Two 50.8 mm thick aluminium edges, a driver and a table, butt together and are sandwiched between two 12 mm aluminium plates. Eight of your parts clamp the sandwich, four through each edge, so that friction passes 53 kN back and forth at up to 2,000 Hz.

Each goes through a 38.1 mm hole in a 74.8 mm stack; the hole's mouth may be chamfered to 40.1 mm. On the far side come a washer with a 25 mm bore, 10 mm thick, and an M24 nut 21.5 mm high. Tightened to 480 N m, the nut pulls about 100 kN. Neighbouring holes are at least 84 mm apart.

The part should also line up the holes, and carry shear if the joint ever slips. It is taken out and refitted often. The yearly number is 160.

Clamping and lining up call for two diameters, so this is a shouldered pin. The 38 mm shank fits the hole with 0.1 mm of play. It is 74 mm long and ends 0.8 mm inside the stack, so the nut clamps the plates and not the shoulder.

Beyond it an M24 thread runs out to 110 mm, enough for washer and nut. A relief groove, 20 mm in diameter and 6 mm long, lets the thread finish cleanly. It is the weakest section: 100 kN over 314 mm² is 318 MPa, which calls for quenched and tempered 42CrMo4.

The head is the 50 mm hexagon of the bar itself, 12 mm thick. Even on a chamfered hole it bears on 902 mm², or 111 MPa. At 160 a year, turning from hexagon bar needs no forging tools. Chamfers of 2 mm guide the shank and the thread.

CAD program (FreeCAD, mm):

```python
"""Coupling pin."""

import math

import FreeCAD as App
import Part
from FreeCAD import Vector

DRIVE_D = 38.1
PIN_D, PIN_SHANK, PIN_L, PIN_AF, PIN_HEAD, PIN_CHAMFER = DRIVE_D - 0.1, 74, 110, 50, 12, 2  # the shank ends 0.8 inside the stack
PIN_RELIEF_D = 20
PIN_RELIEF_L = 6
COARSE = {4: 0.7, 5: 0.8, 6: 1, 8: 1.25, 10: 1.5, 12: 1.75, 20: 2.5, 24: 3}
M = {d: (d, pitch) for d, pitch in COARSE.items()}


def hexagon(across_flats, start, end):
    radius = across_flats / 2 / math.cos(math.radians(30))
    points = [
        Vector(radius * math.cos(math.radians(a)), radius * math.sin(math.radians(a)), start)
        for a in range(0, 360, 60)
    ]
    profile = Part.Face(Part.makePolygon(points + [points[0]]))
    return profile.extrude(Vector(0, 0, end - start))


def make_ring(bore, outside, thickness):
    return Part.makeCylinder(outside / 2, thickness).cut(Part.makeCylinder(bore / 2, thickness))


pin = hexagon(PIN_AF, -PIN_HEAD, 0)
for d, length in [(PIN_D, PIN_SHANK), (M[24][0], PIN_L)]:
    rod = Part.makeCylinder(d / 2, length)
    top = [e for e in rod.Edges if abs(e.CenterOfMass.z - length) < 1e-6]
    pin = pin.fuse(rod.makeChamfer(PIN_CHAMFER, top))

relief = make_ring(PIN_RELIEF_D, PIN_D, PIN_RELIEF_L)
pin = pin.cut(relief.translated(Vector(0, 0, PIN_SHANK)))

result = pin.removeSplitter()
Part.show(result)
```
